Under each motor of the drone hangs a float that also serves as a leg. Four uprights carry its holding rings from a plate above, so with four motors we use 640 uprights a year.

The plate's underside and the top ring's upper face are 63.5 mm apart. The uprights stand on a circle of 37.5 mm radius. They have to stay inside the cage's 82 mm outline and clear of the float, which is 63 mm across at its widest there. Stainless M3 screws come in from both ends, reaching 5 mm past the plate and 8 mm past the ring.

In a rough landing the float's foot is pushed sideways with 17 N, 315 mm below the plate. Depending on how the float leans on its supports, an upright then gets up to 70 N of push or pull, or 30 N sideways, besides 10 N from the weight. All of it gets wet with sea water.

Between float and outline there are 9.5 mm, so a round bar of 6.5 mm fits, with 2.75 mm to the float and 0.25 mm to the outline. It also leaves 1.75 mm of wall round an M3 thread.

Strength is no issue. At the threaded end, 30 N x 32 mm / 25.7 mm³ bends it with 37 MPa, and 80 N along it would add about 3 MPa. 6061-T6 carries that many times over and is light.

At 640 a year the part should come straight off the lathe: cut from bright bar to 63.5 mm, each end chamfered 0.4 mm, drilled and tapped. Both threads are 9 mm deep, 1 mm more than the longer screw reaches, so the post goes in either way up. Hard anodising protects its outside from the salt water. In the threads the screws can scrape through that layer, and wet stainless steel then eats the aluminium, so each screw is bedded in barrier compound.

The model, in FreeCAD:

```python
"""Cage post."""

import FreeCAD as App
import Part
from FreeCAD import Vector

M3 = 3
LEAD_IN = 0.4
MOUNT_D = 25
POST_D = 6.5
POST_THREAD = 9
RING_T = 2
RING_Z = -68
SPACER_L = 13
SPIDER_Z = MOUNT_D / 2
POST_Z = RING_Z + 2 * RING_T + SPACER_L
POST_L = SPIDER_Z - POST_Z

post = Part.makeCylinder(POST_D / 2, POST_L)
post = post.makeChamfer(LEAD_IN, [e for e in post.Edges if isinstance(e.Curve, Part.Circle)])
for z in (0, POST_L):
    post = post.cut(Part.makeCylinder(M3 / 2, 2 * POST_THREAD, Vector(0, 0, z - POST_THREAD)))

result = post
Part.show(result)
```
